In the dock of a robot vacuum, a 680 W mains motor stands upright on a deck, and this part encloses it, holds it down and sends its warm exhaust out to the left and right. Heights count from the deck, positions from the motor's axis. The fan case is 95 mm across and ends at 91 mm; a rubber ring on it, 100.6 mm outside, tops out at 95.1 mm when free, and its 38 mm neck rises on to a filter well whose underside is at 100 mm. The deck takes screws from below on a 56 mm radius at 35, 145, 225 and 315°. A dust tub rests at 107 mm and is screwed down on a 37 mm radius at 45° and every 90° on. A switch bracket needs a screw seat at 102.5 mm height, 47.3 mm right and 16 mm back. Keep within 62 mm of the axis. Yearly need: 60,000.

It sits round a mains motor that can overheat, so the material is flame-retardant ABS, moulded as a single bell with a 3 mm wall.

The bell is 96.5 mm high. Its 2 mm roof has its underside at 94.5 mm, which squeezes the rubber ring by 0.6 mm and clamps the motor without touching its case. The 38.2 mm hole lets the neck through.

Each side has an outlet 43 mm high, 37 mm wide at the foot and about 31 mm at the top. The sides lean 4° so that core and cavity can shut on each other there, and no side core is needed.

Four bosses at the foot take the deck screws. Four more rise 10.5 mm from the roof to carry the tub, so the tub's load goes down through the bell and not through the motor. A smaller boss, 6 mm high, holds the switch.

CAD program (OpenSCAD, mm):

```openscad
// Fan shroud. The deck that it stands on is at z = 49, and the motor's axis at x = 0, y = 13; +x is left and +y is back.

$fn = 96;
eps = 0.01;

SIDES = [1, -1];  // left, right

WALL = 2;
DRAFT = 0.6;
SLOPE = tan(DRAFT);
SHUT_OFF = 4;  // the lean of steel that shuts on steel
// thread-forming screw ST2.9
ST29_PILOT = 2.3;
ST29_BOSS = 6;
// thread-forming screw ST2.2
ST22_PILOT = 1.7;
ST22_BOSS = 4.6;
ST22_DEPTH = 6;
TOWER_WALL = 3;
LINER_WALL = 3;
TOWER_DECK_Z = 46;
RISER = [-82, 13];
TURBINE = [0, 13];
TURBINE_D = 95;
TURBINE_INLET = 30;
SHROUD_TOP = 145.5;
SHROUD_SCREWS = [for (angle = [35, 145, 225, 315]) polar(56, angle, TURBINE)];
TUB_Z = [156, 324];
TUB_SCREWS = [for (angle = [45, 135, 225, 315]) polar(37, angle, TURBINE)];
TUB_FLOOR = TUB_Z[0] + LINER_WALL;
COLLAR_X = -64.6;
COLLAR_SLOT = 4;
COLLAR_BACK = COLLAR_X + COLLAR_SLOT + 0.3;
BAG_SWITCH = [COLLAR_BACK - 1, RISER[1] + 16];
BAG_EAR = 14;
BAG_SEAT = 6.5;
BAG_SCREW = BAG_SWITCH + [BAG_EAR, 0];
BAG_SWITCH_Z = TUB_FLOOR + 1;
BAG_BOSS_TOP = BAG_SWITCH_Z - BAG_SEAT - WALL;

floor_z = TOWER_DECK_Z + TOWER_WALL;
d = TURBINE_D + 5.4;

function polar(radius, degrees, about = [0, 0]) = about + radius * [cos(degrees), sin(degrees)];

// Drafted pins, or cored holes, of diameter d at the tip.
module posts(d, places, root, tip) {
    for (at = places)
        translate([at[0], at[1], root])
            cylinder(h = tip - root, r1 = d / 2 + SLOPE * (tip - root), r2 = d / 2);
}

// Drafted pilot holes for thread-forming screws, with a lead-in.
module pilots(pilot, places, mouth, end) {
    r = pilot / 2;
    lean = SLOPE * abs(end - mouth) / 2;
    way = sign(end - mouth);
    for (at = places)
        translate([at[0], at[1], 0])
            rotate_extrude()
                polygon([
                    [0, mouth - way * eps],
                    [r + 0.3, mouth - way * eps],
                    [r + 0.3, mouth],
                    [r + lean, mouth + way * 0.3],
                    [r - lean, end],
                    [0, end]
                ]);
}

module shroud_outlets() {
    root = floor_z - eps;
    height = 92 - root;
    size = [40, 37] + 2 * eps * tan(SHUT_OFF) * [1, 1];
    tip = size - 2 * height * tan(SHUT_OFF) * [1, 1];
    for (side = SIDES)
        translate([side * 50, TURBINE[1], root])
            linear_extrude(height = height, scale = [tip[0] / size[0], tip[1] / size[1]])
                square(size, center = true);
}

module shroud() {
    difference() {
        union() {
            posts(d + 2 * LINER_WALL, [TURBINE], floor_z, SHROUD_TOP, $fn = 192);
            posts(ST29_BOSS, SHROUD_SCREWS, floor_z, floor_z + 10);
            posts(ST29_BOSS, TUB_SCREWS, SHROUD_TOP - 1, TUB_Z[0]);
            posts(ST22_BOSS, [BAG_SCREW], SHROUD_TOP - 1, BAG_BOSS_TOP);
        }
        posts(d, [TURBINE], floor_z - eps, SHROUD_TOP - WALL, $fn = 192);
        shroud_outlets();
        translate([TURBINE[0], TURBINE[1], SHROUD_TOP - WALL - eps])
            cylinder(h = WALL + 2 * eps, d = TURBINE_INLET + 8.2);
        pilots(ST29_PILOT, SHROUD_SCREWS, floor_z, floor_z + 10 + eps);
        pilots(ST29_PILOT, TUB_SCREWS, TUB_Z[0], TUB_Z[0] - 10);
        pilots(ST22_PILOT, [BAG_SCREW], BAG_BOSS_TOP, BAG_BOSS_TOP - ST22_DEPTH);
    }
}

shroud();
```
